This fitting joins a hexacopter's arm tube to its hinge. Positions are from the pivot axis, x outward, z up.

- The 25 mm tube's axis passes 2 mm above the pivot. Open, the arm rises 3 degrees; folded, it has turned down 90.
- The bracket's cheeks are 20 mm apart, with a 4.47 mm pin. The open arm stops on their noses, 6 mm out along the arm, at z = 8.5 to 15. The folded arm stops on their undersides, 6 mm below the pivot.
- A 5 mm latch pin lies at x = -11.5, z = 6.5. Its lower flat, 2.25 mm from its axis, rises 6 degrees outward. It springs outward, and must be pushed inward as the arm is lifted. A stop screw through the pin's middle, with its 4.5 mm head on the outward side, sets how far out the pin comes.
- Three 3.5 mm leads pass from the tube under the pivot.
- The folded arm clears a plate edge at x = -12.5, z = -14 to -16.
- Moments: 12 N m up, 15 N m down.
- The tube is replaceable with a hand key.
- 1,800 a year.

Both moments pass through two small ears, so I mill the sleeve from 7075. The ears are 4.1 mm thick and 11 mm apart, which leaves the leads their way between them. A recess in each takes a nylon thrust washer that stands 0.3 mm proud and keeps the ears off the cheeks.

Each ear's top is a ledge that matches the latch pin's flat. At 15 N m it carries 15 / 0.0115, about 1,300 N over both ears. The ear's underside is a ramp that pushes the pin back as the arm comes up.

A 29 mm flange, 2 mm thick, meets both stops. Its window, 11 x 20 mm, passes the leads, and the edge they bend over is countersunk.

The tube sits 36 mm deep in a 28 mm collar, which is slit below and closed by two M2.5 screws. The clamp lug starts only 27 mm out, and the flange's underside stays 12.5 mm below the pivot, so the folded sleeve passes the plate.

The part in build123d (millimetres):

```python
"""Sleeve. From the pivot axis, x runs along the arm: 3 degrees up from the brief's x when open. LATCH_X and LATCH_Z are in the brief's axes."""

import math
from build123d import *

TUBE_D = 25  # standard 25 x 23 carbon tube, ground to h9
SEAT_PLAY = 0.05  # in a tube seat before it is clamped
SEAT_D = TUBE_D + SEAT_PLAY
COLLAR_D = 28
SLIT_W = 1.2
SAW_D = 40  # the slitting saw leaves its arc at the end of a slit
LEAD_IN = 0.3
M25 = 2.5
M25_CLEAR = 2.7
DIHEDRAL = 3
STOP_AT = 6  # from the pivot to the sleeve's flange, and to both stop faces of a cheek
PIN_HOLE_D = 4.5
LATCH_X = -11.5
LATCH_Z = 6.5
LATCH_FLAT, WEDGE = 2.25, 6  # from the axis to each flat, and the angle between them, which locks itself
ARM_RISE = 2  # the tube's axis above the pivot
FLANGE_D, FLANGE_T, SLEEVE_END = 29, 2, 44
SLEEVE_FLOOR = STOP_AT + FLANGE_T
EAR_GAP, EAR_OUT, EAR_BOTTOM, EAR_TOP = 11, 19.2, -7, 11
RAMP_X, RAMP_R, EAR_TIP_X, EAR_TIP_R = -9.5, 11, -16.5, 1
LEDGE_END_X, LEDGE_R, BROW_X, BROW_R = -4.5, 3.2, -2.5, 2  # the stop screw can seat the pin on a ledge 0.3 too high or too low
WASHER_SEAT_D = 9.9
WASHER_SINK = 0.7
LEAD_WAY_L, LEAD_WAY_R = 20, 4.2  # window for the motor leads
LEAD_LIP, LEAD_LIP_D = 1, 9.6  # countersinks the edge that the leads bend over when the arm is folded
LEAD_LIP_Z = ARM_RISE - LEAD_WAY_L / 2 - LEAD_LIP + LEAD_LIP_D / 2
LUG_W, LUG_OUT, LUG_ROOT_R, LUG_TIP_R = 10, 19, 4.2, 1
LUG_RAMP_X, LUG_RAMP_R = (27, 30), 3.2
PINCH_OUT, PINCH_X, PINCH_SEAT_D = 16.2, (33, 40.5), 5
SLEEVE_SLIT_X = 24
SIGHT_X, SIGHT_L, SIGHT_W, SIGHT_PITCH = 20, 16, 3, 17
SIDE_HOLE_X, SIDE_HOLE_D = 23.5, 2.5
ON_BASE = (Align.CENTER, Align.CENTER, Align.MIN)
HANGING = (Align.CENTER, Align.CENTER, Align.MAX)


def round_corners(sketch, radii):
    """Fillets the corners of the sketch in hand: {point: radius}."""
    for point, radius in radii.items():
        fillet(sketch.vertices().sort_by_distance(point)[0], radius)


def collar_outline(diameter):
    """A tube collar with its pinch lug toward -y."""
    with BuildSketch() as collar:
        Circle(diameter / 2)
        Rectangle(LUG_W, LUG_OUT, align=(Align.CENTER, Align.MAX))
        lug = [v for v in collar.vertices() if abs(abs(v.X) - LUG_W / 2) < 0.01]
        fillet([v for v in lug if v.Y > -diameter / 2], LUG_ROOT_R)
        fillet(collar.vertices().group_by(Axis.Y)[0], LUG_TIP_R)
    return collar.sketch


def ledge_z(x):
    """Height of the ledge in the sleeve: it lies against the latch pin's lower flat."""
    wedge, lean = math.radians(WEDGE), math.radians(WEDGE - DIHEDRAL)
    return (LATCH_Z * math.cos(wedge) - LATCH_X * math.sin(wedge) - LATCH_FLAT + x * math.sin(lean)) / math.cos(lean)


def ear_outline():
    """The latch pin lies on the ledge; the ramp under the tip pushes it aside as the arm is lifted."""
    heel, tip, root, brow = (RAMP_X, EAR_BOTTOM), (EAR_TIP_X, ledge_z(EAR_TIP_X)), (LEDGE_END_X, ledge_z(LEDGE_END_X)), (BROW_X, EAR_TOP)
    with BuildSketch() as ear:
        Polygon((STOP_AT, EAR_BOTTOM), (STOP_AT, EAR_TOP), brow, root, tip, heel, align=None)
        round_corners(ear, {heel: RAMP_R, tip: EAR_TIP_R, root: LEDGE_R, brow: BROW_R})
    return ear.sketch


def lead_way():
    with BuildSketch() as window:
        RectangleRounded(EAR_GAP, LEAD_WAY_L, LEAD_WAY_R)
    return window.sketch


def keel_cut():
    """What is cut from under the sleeve so that it folds past the lower plate."""
    keel, below = ARM_RISE - FLANGE_D / 2, ARM_RISE - LUG_OUT - 1
    with BuildSketch() as cut:
        Polygon((STOP_AT, keel), (STOP_AT, below), (LUG_RAMP_X[1], below), (LUG_RAMP_X[0], keel), align=None)
        round_corners(cut, {(LUG_RAMP_X[0], keel): LUG_RAMP_R})
    return cut.sketch


def sight_slots():
    with BuildSketch() as slots:
        with Locations((SIGHT_X, ARM_RISE)), GridLocations(0, SIGHT_PITCH, 1, 2):
            SlotOverall(SIGHT_L, SIGHT_W)
    return slots.sketch


SAW_OUT = SAW_D / 2 + TUBE_D / 2 - 2  # from a tube's axis to the path of the slitting saw's centre


def sleeve_pinches():
    return [Plane.XZ.offset(LUG_W / 2) * Pos(x, ARM_RISE - PINCH_OUT) for x in PINCH_X]


axis = Plane.YZ.shift_origin((0, 0, ARM_RISE))
with BuildPart() as sleeve:
    with BuildSketch(axis.offset(SLEEVE_FLOOR)):
        add(collar_outline(COLLAR_D))
    extrude(amount=SLEEVE_END - SLEEVE_FLOOR)
    with BuildSketch(Plane.XZ):
        add(keel_cut())
    extrude(amount=FLANGE_D / 2, both=True, mode=Mode.SUBTRACT)
    with BuildSketch(axis.offset(STOP_AT)):
        Circle(FLANGE_D / 2)
        add(lead_way(), mode=Mode.SUBTRACT)
    extrude(amount=FLANGE_T)
    with Locations(Plane.YZ.offset(STOP_AT) * Pos(0, LEAD_LIP_Z)):
        Cone(LEAD_LIP_D / 2, LEAD_LIP_D / 2 - FLANGE_T, FLANGE_T, align=ON_BASE, mode=Mode.SUBTRACT)
    with Locations(axis.offset(SLEEVE_END)):
        CounterSinkHole(SEAT_D / 2, SEAT_D / 2 + LEAD_IN, SLEEVE_END - SLEEVE_FLOOR, 90)
    # Two ears, each with a recess for its thrust washer
    for side in (1, -1):
        with BuildSketch(Plane.XZ.offset(side * EAR_GAP / 2)):
            add(ear_outline())
            Circle(PIN_HOLE_D / 2, mode=Mode.SUBTRACT)
        extrude(amount=side * (EAR_OUT - EAR_GAP) / 2)
        with Locations(Plane.XZ.offset(side * EAR_OUT / 2)):
            Cylinder(WASHER_SEAT_D / 2, 2 * WASHER_SINK, mode=Mode.SUBTRACT)
    chamfer(sleeve.edges().filter_by(GeomType.CIRCLE).filter_by(lambda e: abs(e.radius - PIN_HOLE_D / 2) < 0.01 and abs(e.center().Y) > EAR_GAP / 2 + 1), LEAD_IN)
    with BuildSketch(Plane.XZ):
        add(sight_slots())
        with Locations((SIDE_HOLE_X, ARM_RISE)):
            Circle(SIDE_HOLE_D / 2)
    extrude(amount=FLANGE_D / 2, both=True, mode=Mode.SUBTRACT)
    with BuildSketch(Plane.XZ):
        with Locations((SLEEVE_SLIT_X + SAW_D / 2, ARM_RISE - SAW_OUT)):
            SlotCenterToCenter(SAW_D, SAW_D)
    extrude(amount=SLIT_W / 2, both=True, mode=Mode.SUBTRACT)
    with Locations(*sleeve_pinches()):
        Cylinder(PINCH_SEAT_D / 2, LUG_W, align=ON_BASE, mode=Mode.SUBTRACT)
        Cylinder(M25_CLEAR / 2, LUG_W / 2, align=HANGING, mode=Mode.SUBTRACT)
        Cylinder(M25 / 2, 2 * LUG_W, align=HANGING, mode=Mode.SUBTRACT)

result = sleeve.part
```
